- Needed: 300 a year, one for each small racing quadcopter.
- It sits between the aluminium deck and the battery strapped up against it, and keeps the battery from sliding in hard turns.
- Datum: centre of the deck's flat underside. That face is 36.5 mm across at its narrowest, along both x and y.
- Four countersunk screw heads, 6.7 mm across, lie flush in it at (±15.25, ±15.25).
- The battery's top face is up to 76 mm along x and 38 mm along y. Allow 3.3 N for the weight of battery and equipment.
- Beyond x = ±23, hard leg heads stand 1.8 mm below the deck face. The battery must not rest on them.
- The deck face is 46.5 mm above the ground. The battery is up to 38 mm high, and the doubled strap under it takes 3.2 mm.
- Dry use; the battery is changed after every flight.

The leg heads set the thickness. They stand 1.8 mm below the deck, so a 2 mm pad would hold the battery only 0.2 mm clear of them. That is too little: a sheet 0.2 mm under size uses it all up, and a hard-pulled strap may close it. So the pad is 3 mm thick, while the leg heads stay at 1.8 mm and do not grow with it, which leaves 1.2 mm. The battery sits 1 mm lower than on a 2 mm pad, and 46.5 − 3 − 38 − 3.2 = 2.3 mm is left between strap and ground.

Rubber gives the grip, and a plain square cut from 3 mm sheet needs no mould. At 36 mm it just fits the 36.5 mm face and grips the battery over nearly its full width. It also covers most of each screw head, so the battery's wrapping does not rub on the key sockets. The corners have R3, which leaves no sharp point to start peeling when batteries are pulled out.

CAD program (FreeCAD, mm):

```python
"""Grip pad. z = 0 is the battery's side; the top face lies against the deck, with its centre at the brief's datum."""

import FreeCAD as App
import Part
from FreeCAD import Vector

GRIP_W, GRIP_T, GRIP_R = 36, 3, 3  # the thickness keeps the battery 1.2 clear of the leg heads

pad = Part.makeBox(GRIP_W, GRIP_W, GRIP_T, Vector(-GRIP_W / 2, -GRIP_W / 2, 0))
corners = [
    e for e in pad.Edges
    if abs(e.BoundBox.ZLength - GRIP_T) < 0.01
]
pad = pad.makeFillet(GRIP_R, corners)

result = pad
Part.show(result)
```
